Across the bottom rear of a broiler's base runs a member that ties the two side walls together and holds the foot of a support post. Datum: the middle of the base's rear face at worktop level; x right as seen from the front, y forward, z up.

- Side walls: inner faces at x ±264.8. Each has a pad to weld to, top at z 30.2, from x 200 outward and y 0 to 105.
- Post: two M6 bolts at x −68.5 and 3.5, z 44, together taking 650 N sideways and 200 N fore and aft. Their nuts sit in a 96 × 22 × 3 mm plate welded in front, z 33 to 55.
- Feet: M6 studs from below at x ±226, y 66.
- 4.2 mm tapping screws: rear cover at x ±200, z 44; bottom cover at x ±150, y 96.
- M4 earth stud at x −185, y 17.
- In assembly a carriage passes over from behind, underside at z 58. Between x 21 and 65 it reaches down to z 44, and a 39 mm round nut centred at x 43, z 60 passes too.

1,500 a year.

An angle does both jobs: a flat strip on the pads and an upstand for the post. It is laser cut from 1.2 mm stainless 430 and folded once, then passivated after welding.

The strip is 105 mm deep, the full length of the pads, and the rail is 526 mm long, which leaves 1.8 mm at each wall. The upstand ends at z 55. That is the top of the nut plate, and it lets the carriage pass 3 mm above.

The lower part of the carriage and the nut need more room, so a notch from x 19 to 67 goes down to z 38.2. It clears the nut by 2.3 mm and leaves 8 mm of upstand beneath.

Holes suit their fasteners: 8.7 mm for clinched M6 foot nuts, 7 mm for the post bolts, 3.3 mm pilots for the tapping screws and 4 mm for the earth stud.

The model, in CadQuery:

```python
"""Rear rail. Origin at worktop level under the middle of the base's front, 577 mm ahead of the brief's datum; x right as seen from the front, y to the rear, z up."""

import cadquery as cq

BASE_T = 1.2
PILOT = 3.3
CLINCH = {4: (5.4, 7.9, 2), 6: (8.7, 11, 4)}  # hole, body and height of the self-clinching nuts
HALF_W = 266
DEPTH = 577
FOOT_H = 29
FLOOR_Z = FOOT_H + BASE_T
PANEL_X = HALF_W - 3
RAIL_W = 105
FOOT_X = 226
FOOT_Y = 66
BACK_ROWS, BACK_SCREW_X = (44, 192), 200
EARTH_AT = (-185, 560)
FEET = [(x, DEPTH - FOOT_Y) for x in (-FOOT_X, FOOT_X)]
BOTTOM_SCREWS = [(x, DEPTH - RAIL_W + 9) for x in (-150, 150)]
BACK_SCREWS = [(x, BACK_ROWS[0]) for x in (-BACK_SCREW_X, BACK_SCREW_X)]
SCREW_X = 43
LEG_Z = 58
ARM_X = -32.5
MOUNT_HOLE = 7
MOUNT_X = (-36, 36)
MOUNT_SCREWS = [(ARM_X + x, BACK_ROWS[0]) for x in MOUNT_X]

# Inner faces of the floor and of the upright flange
floor = cq.Workplane("XY", origin=(0, 0, FLOOR_Z + BASE_T))
flange = cq.Workplane("XZ", origin=(0, DEPTH - BASE_T, 0))

# Folded strip, bent to a middle radius of 1.5 times the sheet
rail = (
    cq.Workplane("YZ")
    .polyline([
        (DEPTH - RAIL_W, FLOOR_Z),
        (DEPTH, FLOOR_Z),
        (DEPTH, LEG_Z - 3),
        (DEPTH - BASE_T, LEG_Z - 3),
        (DEPTH - BASE_T, FLOOR_Z + BASE_T),
        (DEPTH - RAIL_W, FLOOR_Z + BASE_T),
    ])
    .close()
    .extrude(PANEL_X, both=True)
    .edges(">Y and <Z")
    .fillet(2 * BASE_T)
    .edges(cq.selectors.NearestToPointSelector((0, DEPTH - BASE_T, FLOOR_Z + BASE_T)))
    .fillet(BASE_T)
)

# Notch in the flange
notch = cq.Workplane("XY", origin=(SCREW_X - 24, DEPTH - 5, FLOOR_Z + 8)).box(
    48, 5, LEG_Z - FLOOR_Z - 8, centered=False
)
rail = rail.cut(notch)

# Holes in the floor
rail = (
    rail.copyWorkplane(floor).pushPoints(FEET).hole(CLINCH[6][0])
    .copyWorkplane(floor).pushPoints(BOTTOM_SCREWS).hole(PILOT)
    .copyWorkplane(floor).pushPoints([EARTH_AT]).hole(4)
)

# Holes in the flange
rail = (
    rail.copyWorkplane(flange).pushPoints(MOUNT_SCREWS).hole(MOUNT_HOLE)
    .copyWorkplane(flange).pushPoints(BACK_SCREWS).hole(PILOT)
)

result = rail
```
